Design the shaft that drives the long belt of a linear axis. Measure everything from the middle of the belt pulley.

- Belt pulley: bore 14.02, from −9 to +9, with a low key 5 × 3 × 14.
- Two pressed flanges, bore 13.97, from 9 to 11.3 on each side.
- Two 6001 bearings (12 × 28 × 8), from 11.4 to 19.4 on each side. They are pressed on at the bench, and covers at 19.5 hold their outer rings.
- Reducer wheel on the + side only: bore 12.02, from 31.5 to 47.5, with a key 4 × 4 × 10 centred on its belt at 38.75. It must slide on by hand after the bearing is fitted.
- On the − side nothing may pass 22.

The belt pulls with up to 235 N at 11.94 mm radius, in both directions, at up to 720 rpm. The reducer's belt pulls sideways with about 200 N. One per machine, 100 a year.

Torque is 235 × 11.94 = 2.8 N m. The overhung reducer belt bends the shaft most at the outer bearing's middle: 200 N × 23.4 mm = 4.7 N m, or 28 MPa on a 12 mm section. C45 carries that easily, so the bearings and keys set the sizes.

The middle is 14 mm in diameter between shoulders at ±11.4 mm, against which the bearings are pressed. The journals are 12.008 mm for a light press. Beyond the + bearing the shaft drops to 11.99 mm, so the bearing passes freely and the wheel slides on. It ends flush with the wheel at 47.5 mm; the other end stops at 19.5.

The pulley's key seat is only 1.9 mm deep, which spares the core. The wheel's is 2.5 mm deep. There the torque gives about 17 MPa on a 9.5 mm core.

The shaft is turned in two chuckings, the second in a collet on the 14 mm seat. Turning does not reliably hold the journals' k5, 12.001 to 12.009 mm, so they are left 0.2 mm over and ground between centres, which keeps them in line. The program still lacks the small centre hole that this needs in each end. Both key seats are milled on the same side.

CAD program (OpenSCAD, mm):

```openscad
// X drive shaft.

$fn = 192;

MODULE_W = 44;
SHAFT_D = 12;
BEARING_W = 8;
END_PLAY = 0.1;
COVER_T = 2.5;
T5_SEAT = 14;
KEY_W = 4;
KEY_L = 10;
KEY_SEAT = 3.5;
LOW_KEY_W = 5;
LOW_KEY_H = 3;
LOW_KEY_L = 14;
LOW_KEY_SEAT = 5.1;
WHEEL_Z = 9.5;
WHEEL_FACE = 12.5;
WHEEL_BOSS = [18, 16];
RIM_T = 1;
BELT_PLANE = WHEEL_Z + RIM_T + WHEEL_FACE / 2;
KEY_Z = MODULE_W / 2 + BELT_PLANE;
JOURNAL_END = MODULE_W / 2 - COVER_T;
SHOULDER = JOURNAL_END - END_PLAY - BEARING_W;
X_END = MODULE_W / 2 + WHEEL_Z + WHEEL_BOSS[1];
EDGE = 0.3;

// From the middle of the pulley's seat over the bearing's shoulder to one end of a shaft.
function journal(end) =
    let (r = (SHAFT_D + 0.008) / 2, slip = (SHAFT_D - 0.01) / 2, seat = T5_SEAT / 2)  // journals k5, drive end g6
    [
        [seat, SHOULDER - EDGE],
        [seat - EDGE / 2, SHOULDER],
        [r, SHOULDER],
        [r, JOURNAL_END - 0.5],
        if (end > JOURNAL_END) each [[slip, JOURNAL_END], [slip, end - 0.5]],
        [r - 0.5, end]
    ];

// The same half section, turned over to the other end.
function flipped(points) =
    [for (i = [len(points) - 1 : -1 : 0]) [points[i][0], -points[i][1]]];

SHORT_END = flipped(journal(JOURNAL_END));
end = X_END;
wheel_key = true;

// A keyway along the shaft, from its seat outwards along +x.
module keyway(length, width, height, seat, z = 0) {
    translate([seat, 0, z])
        rotate([90, 0, 90])
            linear_extrude(height)
                hull()
                    for (side = [-1, 1])
                        translate([0, side * (length - width) / 2])
                            circle(d = width);
}

difference() {
    rotate_extrude()
        polygon(concat([[0, -JOURNAL_END]], SHORT_END, journal(end), [[0, end]]));
    keyway(LOW_KEY_L, LOW_KEY_W, LOW_KEY_H, LOW_KEY_SEAT);
    if (wheel_key)
        keyway(KEY_L, KEY_W, KEY_W, KEY_SEAT, KEY_Z);
}
```
